A 1,360 kg oil-filled transformer is lifted by four lugs on its tank. Sometimes only two of them bear.

Datum: x = 0 is the outer face of the tank's upright steel band, z = 0 the underside of the flange above it.

- The flange reaches out to x = 40. The band goes down to z = −51.
- A thin wall sheet, 1.5 thick, laps over the band from z = −43 down. It must not be touched or welded to.
- Two cooling fins stand out to x = 50 from z = −51 down, 31 apart. The lug may pass between them.
- The cover's edge lies at x = 68, above the flange. The sling rises straight up and its line must pass at least 12 outside that edge.
- Tackle needs a hole of 50.
- Pull: 7.2 kN upward on one lug.
- Outdoors for decades.
- 2,400 a year.

The sling line has to hang outside the cover, so the hole sits 82 out from the band and the lug is a short cantilever. I cut it from 10 mm S355 plate by laser, flat, and paint it after welding.

Its neck is 40 high, which ends 3 above the thin wall sheet. That neck is the weakest section: 7,200 x 82 / (10 x 40² / 6) = 221 MPa at the band, even without help from the flange, against a yield of 355.

Further out the plate deepens to 86, to leave 20 of metal under the hole; 16 remain above it, where the shackle pulls. At 10 thick it passes between the fins. The inner corner where the neck meets the deeper part has a radius of 5 to ease the stress, and the lower corners are rounded to 20.

The model, in build123d:

```python
"""Lifting lug. Radial, with x from the centre of the tank's end and the flange's underside at z = 0."""

from math import cos, radians, sin
from build123d import *

END_X = 346.5  # centres of the half-round ends
FIN_PITCH = 40
SIDE_FINS, FANNED, FAN_START, FAN_STEP, LUG_ANGLE = 19, 3, 15, 11, 63
FAN_ANGLES = [FAN_START + k * FAN_STEP for k in range(FANNED + 1)]
PANEL_FINS = {"Fin wall": SIDE_FINS, "Long fin": 1, "Short fin": 1, "Stub panel": 2, "End panel": 3}
CORNER_PANELS = [*zip(["Long fin"] * FANNED + ["Short fin"], FAN_ANGLES), ("Stub panel", LUG_ANGLE)]
HALF_WALL = [("Fin wall", 0), *CORNER_PANELS, ("End panel", 90), *[(name, 180 - angle) for name, angle in reversed(CORNER_PANELS)]]
WALL_Y = sum(PANEL_FINS[name] * FIN_PITCH * sin(radians(angle)) for name, angle in HALF_WALL) / 2
LUG_T, LUG_REACH, LUG_H = 10, 337, 86
LUG_THROAT, LUG_NECK_H, LUG_CORNER, LUG_FILLET = 245, 40, 20, 5
LUG_HOLE, LUG_HOLE_R, LUG_HOLE_DOWN = 50, 290, 41


def polar(r, angle):
    return r * cos(radians(angle)), r * sin(radians(angle))


def wall_seams():
    """After each panel of the front and the right end: the seam's place, and how far the wall turns there."""
    point, seams = Vector(-SIDE_FINS * FIN_PITCH / 2, -WALL_Y), []
    for (name, angle), (_, onward) in zip(HALF_WALL, HALF_WALL[1:] + HALF_WALL[:1]):
        point = point + Vector(polar(PANEL_FINS[name] * FIN_PITCH, angle))
        seams.append((point, (onward - angle) % 180))
    return seams


SEAMS = wall_seams()
LUG_ROOT = (SEAMS[FANNED + 1][0] - Vector(END_X, 0)).dot(Vector(polar(1, LUG_ANGLE - 90)))

with BuildPart() as piece:
    with BuildSketch(Plane.XZ) as plate:
        Polygon((LUG_ROOT, 0), (LUG_ROOT, -LUG_NECK_H), (LUG_THROAT, -LUG_NECK_H), (LUG_THROAT, -LUG_H), (LUG_REACH, -LUG_H), (LUG_REACH, 0), align=None)
        fillet(plate.vertices().group_by(Axis.Y)[0], LUG_CORNER)
        fillet([v for v in plate.vertices() if v.X > LUG_ROOT + 1 and v.Y > -LUG_NECK_H - 1], LUG_FILLET)
        with Locations((LUG_HOLE_R, -LUG_HOLE_DOWN)):
            Circle(LUG_HOLE / 2, mode=Mode.SUBTRACT)
    extrude(amount=LUG_T / 2, both=True)

result = piece.part
```
